The front wheel has its motor inside. This part is the turning shell that carries the tyre and closes one end. Measure along the axle from the wheel's middle.

At +29 it meets a side cover with a 69.4 mm flange. The cover's spigot is 56.92 across and 12 long, with an O-ring, and its six 3.3 mm holes lie on a 63.2 mm circle. The cover brings the motor's torque, 2.2 N m at peak. The motor's rotor is 48 mm across.

At the other end a 6802 bearing (15 × 24 × 5) lies from -29 to -34, and a 15 × 21 × 3 seal from -34.5 to -37.5. The axle is 15 mm there. The fork's legs begin at ±46.5. A rubber tyre, 62 wide, is stretched on from the closed end.

Load: 200 N across the axle, shared by two bearings. The motor's heat must get out; mud and water must not get in. 40,000 yearly.

Heat and true running point to aluminium: the drum carries the motor's warmth outward, and its seats can be machined. I die cast it in A380 as a cup. The 57 mm register for the cover, the bearing's seat and the seal's seat are then turned in one chucking, so they share an axis.

The six M3 threads set the wall. They sit in the rim of the open end, which is 6.2 mm thick between the register and the outside, with the holes in its middle. The register is 13 mm deep and smooth for the O-ring.

The bearing's seat is 0.1 mm deeper than the bearing needs, to keep the two bearings from being squeezed against each other. The cover sits on the rim, and over the 63 mm from rim to seat a die casting can be out by more than 0.1 mm, which would use up that play. So the casting has 0.4 mm of stock on the rim and on the floors of the seats. The rim is turned off to +29 in the same chucking as the seats, 63.1 mm from the bearing's floor, within ±0.05 mm. Each bearing carries 100 N, little for its size. The end wall steps outward round the seal and stops at -39.5, 7 mm from the fork. The seal goes in from the open end, past the floor of the bearing's seat at -34.1, where a sharp edge could cut its rubber. A chamfer there, 0.2 mm wide and 0.4 mm deep, leads it in and ends at -34.5, where the seal begins. The cover holds the other bearing and seal in the same kind of seats, so I ask its designer for the same stock and chamfer.

Outside, the drum narrows by 0.6° from 69.4 mm toward the closed end. That is the casting's draft, and it also helps the tyre on.

The model, in CadQuery:

```python
"""Hub drum."""

import math
import cadquery as cq


def tan(degrees):
    return math.tan(math.radians(degrees))


TIGHT = 0.01
STOCK = 0.4
PITCH = {3: 0.5, 4: 0.7, 8: 1.25}
FRONT_AXLE_D = 15
TYRE_HALF = 31
DRUM_R = 34.7
DRUM_BORE = 57
HUB_SCREW_R, HUB_SCREW_ANGLE = 31.6, 37
HUB_FACE = 29
HUB_END = 39.5
HUB_BORES = [(24 - TIGHT, HUB_FACE + 5.1), (21, HUB_FACE + 8.5)]  # diameter, floor: a 6802 bearing with 0.1 of end play, and the seal
SEAL_LEAD = (0.2, 0.4)  # width and depth of the chamfer that leads the seal in


def turned(profile):
    """A profile (radius, height), revolved about the upright axis."""
    return cq.Workplane("XZ").polyline(profile).close().revolve(360, (0, 0), (0, 1))


def tapped(mouth, d, thread, depth):
    """A thread at its major diameter, over the deeper hole of its tap drill."""
    core = d - PITCH[d]
    return turned([
        (0, mouth),
        (d / 2, mouth),
        (d / 2, mouth - thread),
        (core / 2, mouth - thread),
        (core / 2, mouth - depth),
        (0, mouth - depth - 0.3 * core),
    ])


def bored(d, mouth, floor, lead=0.5):
    """A bore with a lead-in chamfer."""
    way = math.copysign(lead, floor - mouth)
    return turned([(0, mouth), (d / 2 + lead, mouth), (d / 2, mouth + way), (d / 2, floor), (0, floor)])


def hub_end():
    """The stepped outside that both ends of the hub have, from the bearing's boss outward."""
    return [
        (30, HUB_FACE + 4),
        (29, HUB_FACE + 6),
        (21.5, HUB_FACE + 6),
        (20.5, HUB_FACE + 8),
        (15, HUB_FACE + 8),
        (14, HUB_END),
        (FRONT_AXLE_D / 2 + 1, HUB_END),
    ]


def hub_inside():
    """The cored seats for seal and bearing, and the boss round them."""
    (seat, floor), (seal, end) = ((d / 2 - STOCK, z - STOCK) for d, z in HUB_BORES)
    return [
        (FRONT_AXLE_D / 2 + 1, end),
        (seal - 0.1, end),
        (seal, floor),
        (seat - 0.1, floor),
        (seat, HUB_FACE - 1),
        (15, HUB_FACE - 1),
        (15.5, HUB_FACE + 2),
    ]


def drum_r(z):
    return DRUM_R - (HUB_FACE - z) * tan(0.6)


def seal_lead():
    """A cone that takes off the edge between the bearing's seat and the seal's."""
    (_, floor), (seal, _), (wide, deep) = *HUB_BORES, SEAL_LEAD
    return turned([
        (0, -floor),
        (seal / 2 + wide, -floor),
        (seal / 2 - wide, -floor - 2 * deep),
        (0, -floor - 2 * deep),
    ])


def hub_drum_casting():
    bore, rim = DRUM_BORE / 2 - STOCK, HUB_FACE + STOCK
    end = [(r, -z) for r, z in [
        (drum_r(-TYRE_HALF), TYRE_HALF),
        (drum_r(-TYRE_HALF) - 1.5, HUB_FACE + 4),
        *hub_end(),
        *hub_inside(),
        (bore - 2.2, HUB_FACE + 2),
        (bore - 0.9, HUB_FACE + 0.6),
    ]]
    return turned([(drum_r(rim), rim), *end, (bore, rim)])


drum = hub_drum_casting()

# the rim, turned in one chucking with the seats
drum = drum.cut(cq.Workplane("XY", origin=(0, 0, HUB_FACE)).circle(DRUM_R + 1).extrude(1))

drum = drum.cut(bored(DRUM_BORE, HUB_FACE, HUB_FACE - 13))
for d, floor in HUB_BORES:
    drum = drum.cut(bored(d, 1 - HUB_FACE, -floor))
drum = drum.cut(seal_lead())

tap = tapped(HUB_FACE, 3, 7, 9).val()
drum = drum.cut(
    cq.Workplane("XY")
    .polarArray(HUB_SCREW_R, HUB_SCREW_ANGLE, 360, 6)
    .eachpoint(lambda loc: tap.moved(loc))
)

result = drum
```
